- Locks a harrow's lift ram at full stroke for the road, so that the machine does not stand on oil.
- Datum: the axis of the 35 mm pin that joins the ram's rod to a lever. The lever is 20 mm thick, with a round end of 35 mm radius.
- Along the rod from the datum: a fork, 64 mm wide and 60 high, to 105 mm; then a screwed collar, 65 mm in diameter; then the 40 mm chromed rod, which must not be scratched.
- Barrel: flat end face, 108 mm across, 385 mm from the datum at full stroke.
- Load: 83 kN along the rod, at 2.5 g.
- It stays on the machine, swings aside for work, and cannot bounce off on the road.
- Mud and rain; 200 a year.

A loose block gets lost, so the stop hinges on the rod's own pin and swings over the rod as an open channel. It is 8 mm S355, laser-cut and bent with 10 mm inside radii.

It reaches 381 mm from the pin's axis, which leaves 4 mm to the barrel so that it drops in easily; with the ears' round ends it is 411 mm overall. Inside it is 68 mm wide, to pass the fork and the collar. Its web lies on the collar, 32.5 mm from the axis, and so stays 12.5 mm clear of the chrome.

The web starts 110 mm from the pin, just past the fork. Carried on over the pin, it would hit the lever's 35 mm round end, so only two ears reach the pin. There 83 kN gives about 150 MPa of bearing pressure, and some 89 MPa of mean compression in the ears. At their narrowest, the ears' middle lies 8 mm off the rod's axis, so bending brings this to about 160 MPa at the edge, still under half of S355's yield.

The sides reach 44 mm past the rod's axis. An 11 mm hole in each takes a lock pin that passes just beyond the rod, so the channel cannot jump off.

The model, in CadQuery:

```python
"""Transport stop. A channel on the ram's rod pin. Swung over the extended rod, it lies on the depth collar, clear of the chrome, butts square against the barrel and is pinned under the rod. Drawn upside down: the origin is on the pin's axis, x runs along the rod, and the web is at -z."""

import cadquery as cq

HINGE_HOLE = 35
SHAFT_Y = 1425
RAM_HOLE = HINGE_HOLE
RAM_Y = 850
RAM_L = SHAFT_Y - RAM_Y
BARREL_L = 350
RAM_OUT = 160
CLEVIS_R = 30
DEPTH_SKIRT = (65, 50)
STOP_T, STOP_BEND_R, STOP_W, STOP_EAR, STOP_FLANGE, STOP_GAP = 8, 10, 84, 110, 44, 4
STOP_L, STOP_WEB = RAM_L + RAM_OUT - BARREL_L - STOP_GAP, DEPTH_SKIRT[0] / 2 + STOP_T
LOCK_PIN_AT = (340, 28)
LOCK_PIN_HOLE = 11
STOP_NECK = STOP_WEB - STOP_T - STOP_BEND_R - 1


def stop_flange():
    """About the rod pin. The ear narrows, to end short of the bend."""
    return (
        cq.Sketch()
        .polygon([
            (0, -CLEVIS_R), (STOP_EAR / 2, -STOP_NECK), (STOP_L, -STOP_NECK), (STOP_L, STOP_FLANGE),
            (STOP_EAR, STOP_FLANGE), (0, CLEVIS_R), (0, -CLEVIS_R),
        ])
        .circle(CLEVIS_R)
        .circle(RAM_HOLE / 2, mode="s")
        .push([LOCK_PIN_AT])
        .circle(LOCK_PIN_HOLE / 2, mode="s")
        .reset()
        .clean()
    )


flange = stop_flange()
side = (STOP_W - STOP_T) / 2

inside = (
    cq.Workplane("YZ", origin=(STOP_EAR, 0, 0))
    .moveTo(STOP_T - STOP_W / 2, STOP_T - STOP_WEB)
    .rect(STOP_W - 2 * STOP_T, STOP_WEB - STOP_T - STOP_NECK, centered=False)
    .extrude(STOP_L - STOP_EAR)
    .edges("|X and <Z")
    .fillet(STOP_BEND_R)
)
stop = (
    cq.Workplane("YZ", origin=(STOP_EAR, 0, 0))
    .moveTo(-STOP_W / 2, -STOP_WEB)
    .rect(STOP_W, STOP_WEB - STOP_NECK, centered=False)
    .extrude(STOP_L - STOP_EAR)
    .edges("|X and <Z")
    .fillet(STOP_BEND_R + STOP_T)
    .cut(inside)
)
for y in (-side, side):
    stop = stop.union(
        cq.Workplane("XZ", origin=(0, y, 0)).placeSketch(flange).extrude(STOP_T / 2, both=True)
    )

result = stop
```
